On each jaw of an air gripper an M3 × 30 set screw lies along the jaw and adjusts a switch target. Something must close the jaw's end and keep that screw in place while it turns. 1,000 a year.

From the screw's axis, in mm:
- The jaw's end is flat, with M2 threads 5 to each side, 4 deep. Between them opens the target's channel, 5.7 wide and up to 2.9 above the axis, so the set screw's outer end has no bearing in the jaw. From 2.5 below the axis down, the channel is 13 wide and must stay open, as the target's foot can slide out there.
- The set screw sticks out of it by 1.5. A rubber pad at its far end presses it outward.
- Its socket takes a 1.5 mm hexagon key, which must reach it from outside.
- The adjustable target runs up against the closing part at the end of its range.
- The jaw runs in a slot 18 wide. An inductive switch looks up from 7.1 below the axis, and metal must pass at least 4 above it.
- It may stick out 10 beyond the jaw, screw heads included.

Little force acts here, so a small milled bar of 6061-T6 is enough. It is tumbled bright and needs no coating.

The middle hole does two jobs. From the jaw's side it is 3.1 wide and 1.5 deep, and the set screw's end turns in it. Beyond that it narrows to 2, which stops the screw and still lets the key through.

The plate is 5 high, so its lower edge passes 4.6 above the switch and cannot trip it. It is 15 wide, inside the 18 slot, with 2.4 holes for the two M2 screws. Its thickness of 4.5 leaves 3 of metal in front of the set screw. With M2 × 8 screws and their washers, 3 of thread is held in the jaw. The heads end 7 beyond the jaw.

The part in OpenSCAD (millimetres):

```openscad
// End plate, lying on the face that meets the jaw, with its height along X.
// The middle hole bears the set screw's end, and lets a key reach it.

$fn = 96;

EDGE = 0.3;  // chamfer at the middle hole's mouth
LEAD_IN = 0.5;
CLEAR = 2.4;  // clearance hole for M2
END_PLATE_W = 15;
END_PLATE_H = 5;
END_PLATE_T = 4.5;
END_SCREW_Y = 5;
SPINDLE_HOLE = 3.1;
SPINDLE_SEAT = 1.5;
KEY_HOLE = 2;
eps = 0.01;

// Plate with its upright edges chamfered.
module blank() {
    linear_extrude(END_PLATE_T)
        hull() {
            square([END_PLATE_H, END_PLATE_W - 2 * LEAD_IN], center = true);
            square([END_PLATE_H - 2 * LEAD_IN, END_PLATE_W], center = true);
        }
}

// Stepped hole that runs up from z = 0, with a chamfered mouth.
module spindle_hole() {
    rotate_extrude()
        polygon([
            [0, -eps],
            [SPINDLE_HOLE / 2 + EDGE + eps, -eps],
            [SPINDLE_HOLE / 2, EDGE],
            [SPINDLE_HOLE / 2, SPINDLE_SEAT],
            [KEY_HOLE / 2, SPINDLE_SEAT],
            [KEY_HOLE / 2, END_PLATE_T + eps],
            [0, END_PLATE_T + eps]
        ]);
}

difference() {
    blank();
    for (y = [-END_SCREW_Y, END_SCREW_Y])
        translate([0, y, -eps])
            cylinder(h = END_PLATE_T + 2 * eps, d = CLEAR);
    spindle_hole();
}
```
